When a soccer robot falls on its back, its controls must not hit the floor. One design has to protect either of two control groups on the flat back wall, and a fingertip must still reach them.

- Group one: a rocker with a 32 × 13.8 mm bezel, 7 mm high.
- Group two: two buttons 16 mm apart along the same length, 8 mm high, each with a nut 11.5 mm across its corners.
- Fixing: 2 mm tapping screws, 8 mm long, with 3.8 mm heads, 19.7 mm either side of the group's centre lengthwise. They pass through 1.2 mm of wall into nylon with pilot holes.
- Room from the centre: 9.2 mm to a door on one side, 10.8 mm to the torso's edge on the other; 24 mm above and 25 mm below.
- Load: 210 N pressing on it squarely.
- Quantity: six a year.

A plain collar serves both groups. Its 14.4 × 32.6 mm opening passes the rocker's bezel with 0.3 mm to spare at each side and end, and the button nuts easily. At 11 mm high, it stands 4 mm above the rocker and 3 mm above the buttons.

The long walls are 1.6 mm thick, which keeps the width to 17.6 mm, 0.4 mm short of the door. The solid ends take the screws. Their heads sink through 4.4 mm holes onto seats 2 mm thick, so no steel meets the floor, and 4.8 mm of thread is left for the nylon behind the wall.

The section through the screw holes' upper part is about 300 mm², so 210 N gives 0.7 MPa. PA12 printed from powder carries that easily, and six a year do not justify a mould. The outer top edge is rounded by 0.6 mm.

CAD program (CadQuery, mm):

```python
"""Guard. A collar round the switch or the buttons, which the robot falls on instead."""

import cadquery as cq

CLEAR_M2 = 2.2
HEAD_HOLE_M2 = 4.4
GUARD_L = 46
GUARD_W = 17.6
GUARD_H = 11
GUARD_WALL = 1.6
GUARD_SEAT = 2
GUARD_PITCH = 39.4
SWITCH_L = 30

screws, half = [(0, j * GUARD_PITCH / 2) for j in (-1, 1)], SWITCH_L / 2 + 1.3

pocket = (
    cq.Workplane("XY")
    .rect(GUARD_W - 2 * GUARD_WALL, 2 * half)
    .extrude(GUARD_H)
    .edges("|Z")
    .fillet(1)
)

guard = (
    cq.Workplane("XY")
    .rect(GUARD_W, GUARD_L)
    .extrude(GUARD_H)
    .edges("|Z")
    .fillet(3)
    .faces(">Z")
    .edges()
    .fillet(0.6)
    .cut(pocket)
    .faces(">Z")
    .workplane(origin=(0, 0, GUARD_H))
    .pushPoints(screws)
    .cboreHole(CLEAR_M2, HEAD_HOLE_M2, GUARD_H - GUARD_SEAT)
)

result = guard
```
